- Flexible skirt round the foot of a suction pool cleaner: it keeps suction near the floor and rides over leaves and stones.
- Datum: the level underside of the housing's flange, 112 mm across; heights count down from it. The floor is at 18.5 mm.
- It turns freely round a journal 94 mm across and is carried by a ledge at 3.0 mm, which reaches out to 104 mm diameter.
- A wearing pad, 112.6 mm across, has its top at 3.1 mm.
- The housing and its face cover overhang the disc out to radius 95; inside that, stay below the datum.
- Flow: 1.25 litres a second must still reach the foot's openings, 915 mm² in all, with the rim drawn down on the floor.
- Largest diameter 450 mm. Vinyl liners must not be marked.
- Chlorine and sun. Yearly need: 30,000.

A skirt that bends over stones and cannot scratch vinyl has to be soft, so it is moulded in TPU, 400 mm across. For chlorine and sun it must be a UV-stabilised, chlorine-resistant polyether grade, as polyester grades break down in water.

The inner lip is 2.6 mm thick in the 3 mm slot between flange and ledge, which leaves 0.2 mm on each side. Its 94.6 mm bore turns on the journal, and the ledge laps it by 4.7 mm.

A plain rim would seal on the floor and starve the foot. The outer part therefore carries 120 hollow pleats. The groove under each is about 19 mm² at the rim, 2,300 mm² together, two and a half times the foot's openings. Eight ribs, 3.5 mm deep, hold the sheet off the floor between rim and foot. There are also three 11 mm relief holes.

The skirt is 3.2 mm thick between the pleats, whose walls are 1 to 1.3 mm. The core forms all the grooves, and a wide gate feeds the rim.

CAD program (build123d, mm):

```python
"""Disc. Z points up from the underside of the skirt; the brief's datum, the flange's underside, is at Z = 6.5, and the floor at Z = -12."""

import math
from build123d import *

DRAFT = 0.6  # degrees, on the deep faces of the mouldings
DISC_R, DISC_T, SKIRT_T = 200, 4.5, 3.2
PLEATS, PLEAT_R, PLEAT_RAMP, PLEAT_WALL = 120, 127, 16, 1.3
PLEAT_H0, PLEAT_H1, PLEAT_ROOT, PLEAT_CREST = 7, 10.5, 5.4, 2.9  # height after the ramp and at the rim; widths
RELIEF_D, RELIEF_R, RELIEF_AT = 11, 87, 47  # three relief holes: diameter, distance from the axis, angle of the first
SKIDS, SKID_R, SKID_W, SKID_H, SKID_AT = 8, 152, 2.2, 3.5, 10.5  # ribs under the disc, between the pleats' grooves
PAD_R = 56.3
JOURNAL_R = 47
JOURNAL_Z = 3.5
DISC_PLAY = 0.2
FLANGE_R = 56
FLANGE_Z = 6.5


def tan(angle):
    return math.tan(math.radians(angle))


def taper(length):
    """What a face of that length leans by its draft."""
    return abs(length) * tan(DRAFT)


def outline(points, plane=Plane.XY):
    """A sketch through corners (x, y), or (x, y, radius) where they are rounded."""
    face = Face(Wire.make_polygon([p[:2] for p in points]))
    for p in points:
        if len(p) > 2 and p[2]:
            face = face.fillet_2d(p[2], [face.vertices().sort_by_distance((*p[:2], 0))[0]])
    return plane * (face if face.normal_at().Z > 0 else -face)


def mirrored(points):
    """Half an outline, completed across its first axis."""
    return [*points, *((p[0], -p[1], *p[2:]) for p in reversed(points) if p[1])]


def turned(points, at=(0, 0, 0)):
    """A body of revolution about Z, from corners (radius, z)."""
    return Pos(*at) * Solid.revolve(outline(points, Plane.XZ), 360, Axis.Z)


def block(at, length, width, tip, root, corner=1):
    """A drafted pad or pocket: length by width at the height tip, and larger toward root."""
    ends = [outline(mirrored([(length / 2 + s, width / 2 + s, corner + s), (-length / 2 - s, width / 2 + s, corner + s)]), Plane.XY.offset(z)) for z, s in ((tip, 0), (root, taper(root - tip)))]
    return Pos(*at) * Solid.make_loft([e.outer_wire() for e in ends], ruled=True)


def pleat(inset, low):
    """One fold of the skirt along X, or the groove under it."""
    side = outline([(PLEAT_R + inset, low), (DISC_R + inset, low), (DISC_R + inset, PLEAT_H1 - inset), (PLEAT_R + PLEAT_RAMP + inset, PLEAT_H0 - inset)], Plane.XZ.offset(-PLEAT_ROOT))
    section = outline([(inset - PLEAT_ROOT / 2 - 0.2, -1), (PLEAT_ROOT / 2 + 0.2 - inset, -1), (PLEAT_CREST / 2 - 0.75 * inset, PLEAT_H1 + 0.1), (0.75 * inset - PLEAT_CREST / 2, PLEAT_H1 + 0.1)], Plane.YZ)
    return Solid.extrude(side, (0, -2 * PLEAT_ROOT, 0)) & Solid.extrude(section, (DISC_R + 5, 0, 0))


lip_low, lip_high, lip_r = JOURNAL_Z + DISC_PLAY, FLANGE_Z - DISC_PLAY, JOURNAL_R + 0.3
fold, groove = pleat(0, SKIRT_T - 0.2), pleat(PLEAT_WALL, -0.5)
side = outline([(PAD_R + 3, lip_low + 0.5), (PAD_R + 9, -SKID_H), (SKID_R - 12, -SKID_H), (SKID_R, 0.6), (PLEAT_R - 16, 1.5)], Plane.XZ.offset(-SKID_W))
skid = Solid.extrude(side, (0, -2 * SKID_W, 0)) & block((DISC_R / 2, 0), DISC_R, SKID_W, -SKID_H - 1, FLANGE_Z, 0.5)
with BuildPart() as disc:
    add(turned([(lip_r, lip_low), (PAD_R + 1, lip_low), (PLEAT_R - 16, 0), (DISC_R - 0.15, 0), (DISC_R - 0.15, SKIRT_T), (PLEAT_R - 2, SKIRT_T), (PLEAT_R - 16, DISC_T), (FLANGE_R + 4, lip_high), (lip_r, lip_high)]))
    with PolarLocations(RELIEF_R, 3, RELIEF_AT):
        Cylinder(RELIEF_D / 2, 20, mode=Mode.SUBTRACT)
    with PolarLocations(0, PLEATS):
        add(fold)
        add(groove, mode=Mode.SUBTRACT)
    with PolarLocations(0, SKIDS, SKID_AT):  # they keep suction from closing the way from the pleats to the foot
        add(skid)

result = disc.part
```
